Inside a hollow mast, a power cable must hang from the wall so that its splices bear no weight; the cable's wire grip ends in an eye of 1.5 mm wire, 10.5 mm wide inside, which a rigger lowers blind from above until it catches. Take the mast's axis and the level of the fixing hole as datum: the tube is 57.15 mm outside and 48.15 mm inside, the hole is 6.6 mm and radial, the cable hangs 14 mm from the axis on the hole's side, and its eye hangs 20.5 mm from the axis. The load is about 30 N, the air is damp, the part has to go in through the tube's open top, and 3,000 are needed a year.

A hook bent from one piece of 6.35 mm mild steel rod does this without a second part. The rod enters the 6.6 mm hole and stops 0.5 mm short of the tube's outer face, which leaves a shallow well for a plug weld.

From the wall it runs level toward the axis, then turns up on a 10 mm radius. The upright's centreline is 8 mm from the axis, which leaves 12.9 mm between it and the wall for the eye to drop into. The tip stands 27 mm above the top of the level leg, so a slack cable doesn't lift the eye off.

The hook is 23 mm deep overall, so it passes down the 48 mm bore and slides outward into its hole. If the eye catches at the upright, 16 mm from the wall, 30 N gives 480 N mm on 25 mm³: 19 MPa.

The part in build123d (millimetres):

```python
"""Cable bar: origin on the mast's axis at the level of the fixing hole, X toward the hole, Y up."""

from build123d import *

EDGE = 0.5  # the rod stops this short of the tube's outer face
POLE_D = 57.15
BAR_D = 6.35
BAR_H = 30
BAR_BEND = 10
BAR_Y = 8
BAR_ROOT = POLE_D / 2 - EDGE


def cable_bar_path():
    with BuildLine(mode=Mode.PRIVATE) as path:
        FilletPolyline((BAR_ROOT, 0), (BAR_Y, 0), (BAR_Y, BAR_H), radius=BAR_BEND)
    return path.wire()


path = cable_bar_path()
d = BAR_D

with BuildPart() as wire:
    with BuildSketch(Plane(path @ 0, x_dir=(0, 0, 1), z_dir=path % 0)):
        Circle(d / 2)
    sweep(path=path)

result = wire.part
```
